We need the rear wall of a 150 mm wooden toy cube; it also carries three toy gears. Dimensions are from the wall's centre, seen from outside.

- Four 18 mm square rails butt on the inner face, centred at (±66, ±66). A 3.5 x 40 countersunk wood screw goes into each and must enter it by at least 25 mm.
- Gear axles sit at (0, -16) and (±39.6, 23.6). Each has a 7.9 mm spigot and a 10 mm shoulder that bears on the outer face.
- The floor is 4 mm thick and 119.2 mm wide. Its underside is 5 mm above the cube's bottom, and its end runs 2.6 mm past the inner face.
- The loose lid is 9 mm thick and 119 mm wide, flush with the top. Its corners are rounded 10 mm in plan and its edges 1 mm. Its end rests 3.5 mm past the inner face and can shift 0.5 mm.

A child may pull any axle outward with 90 N. Indoor use, wiped damp. 20,000 a year.

Everything here is a pocket or a hole in a flat board, so I rout it from 15 mm plywood and paint it, with the glue faces masked. At 15 mm, a screw head sunk 0.5 mm leaves 25.5 mm of screw in the rail. The thickness also gives each spigot a long glue joint: 90 N over π x 7.9 x 15 mm is 0.24 MPa.

The axle holes are 8 mm, 0.1 mm over the spigot for glue. The floor groove is 4.5 mm high and 3 mm deep. Its round ends lie beyond the floor's corners, so the floor can stay square. The lid's ledge is cut 4 mm into the face, 9 mm down and 120 mm wide, which leaves 11 mm of board behind it.

Screw holes are 3.8 mm with 8 mm countersinks. The corners are rounded 5 mm and the face edges 1 mm for small hands.

The part in CadQuery (millimetres):

```python
"""Rear panel."""

from math import cos, radians, sin
import cadquery as cq

CUBE = 150
END_T, END_R = 15, 5  # front and rear panels
EDGE_R = 1
RAIL = 18
RAIL_L = CUBE - 2 * END_T
RAIL_AT = (CUBE - RAIL) / 2  # rails and their screws, from the middle
FIT = 0.5
EDGE_PLAY = 0.8
FLOOR_T, FLOOR_Z, FLOOR_GROOVE = 4, 5, 3
FLOOR_W = CUBE - 2 * (RAIL - FLOOR_GROOVE) - EDGE_PLAY
LID_T = 9
END_LEDGE = 4
REBATE_R = 3
SINK_D = 8
CLEAR_D = 3.8
MODULE = 4
WHEEL_TEETH = 16
PINION_TEETH = 12
WHEEL_DROP, PINION_ANGLES = 16, (45, 135)
AXLE_HOLE = 8


def polar(radius, angle):
    return cq.Vector(radius * cos(radians(angle)), radius * sin(radians(angle)))


WHEEL_AT = cq.Vector(0, -WHEEL_DROP)
AXLES = [WHEEL_AT, *(WHEEL_AT + polar(MODULE * (WHEEL_TEETH + PINION_TEETH) / 2, a) for a in PINION_ANGLES)]


def floor_groove():
    return (
        cq.Workplane("XY")
        .center(0, FLOOR_Z + (FLOOR_T + FIT - CUBE) / 2)
        .slot2D(FLOOR_W + EDGE_PLAY + FLOOR_T + FIT, FLOOR_T + FIT)
        .extrude(FLOOR_GROOVE)
    )


def end_panel():
    """What the front and rear panels share. The inner face lies on z = 0."""
    ledge = (  # ledge for the lid
        cq.Workplane("XY")
        .center(0, CUBE / 2)
        .rect(RAIL_L, 2 * LID_T)
        .extrude(END_LEDGE)
        .edges("|Z")
        .fillet(REBATE_R)
    )
    return (
        cq.Workplane("XY")
        .rect(CUBE, CUBE)
        .extrude(END_T)
        .edges("|Z")
        .fillet(END_R)
        .faces("|Z")
        .edges()
        .fillet(EDGE_R)
        .cut(floor_groove())
        .cut(ledge)
        .faces(">Z")
        .workplane(origin=(0, 0, END_T))
        .rarray(2 * RAIL_AT, 2 * RAIL_AT, 2, 2)
        .cskHole(CLEAR_D, SINK_D, 90)
    )


result = (
    end_panel()
    .faces(">Z")
    .workplane(origin=(0, 0, END_T))
    .pushPoints(AXLES)
    .hole(AXLE_HOLE)
)
```
